Design the port that joins a vacuum gauge to a round stainless chamber. The chamber has a 150 mm bore and a 3.04 mm wall, with a radial hole of 19.05 mm for this part, which is welded in. The gauge has an ISO 2861 KF16 flange with a 17 mm centring ring; a hinged clamp 16 mm wide straddles the joint, its middle 2 mm beyond the port's face. At least 20 mm should remain between clamp and chamber for fingers and a welding torch. The port sees 1 Pa inside, atmosphere outside, and oxygen plasma products. Yearly need: 200.

The chamber is welded stainless, so the stub is 316L, turned from bar in one piece with its flange. That leaves a single weld, the one to the chamber.

KF16 fixes the head: 30 mm outside, a recess of 17.2 by 2.5 mm for the centring ring, a 3 mm rim and a back that slopes at 15 degrees for the clamp. The sealing face is finished to Ra 0.8. Behind it a 19 mm tube fits the hole with 0.05 mm to spare, and its 16 mm bore leaves a 1.5 mm wall.

Length is the free choice. At 36 mm, with the inner end level with the chamber's bore, 33 mm stand outside the wall. The clamp takes the outer 6 mm, so 27 mm stay open for torch and fingers.

The part in build123d (millimetres):

```python
"""Gauge stub."""

import math
from build123d import *

KF16 = (30, 17.2, 19, 16)
KF_RIM = 3
KF_RECESS = 2.5
KF_BACK = 15
STUB_L = 36


def half_section(*points):
    """The half section of a turned piece, as radius and height, to revolve about z."""
    with BuildSketch(Plane.XZ) as section:
        Polygon(*points, align=None)
    return section.sketch


def kf_section(size, long):
    """A KF flange with its face on z = 0 and its tube up to long."""
    outside, recess, tube, clear = (d / 2 for d in size)
    back = KF_RIM + (outside - tube) * math.tan(math.radians(KF_BACK))
    return half_section((clear, KF_RECESS), (recess, KF_RECESS), (recess, 0), (outside, 0), (outside, KF_RIM), (tube, back), (tube, long),
                        (clear, long))


size = KF16
long = STUB_L

with BuildPart() as stub:
    revolve(kf_section(size, long), Axis.Z)

result = stub.part
```
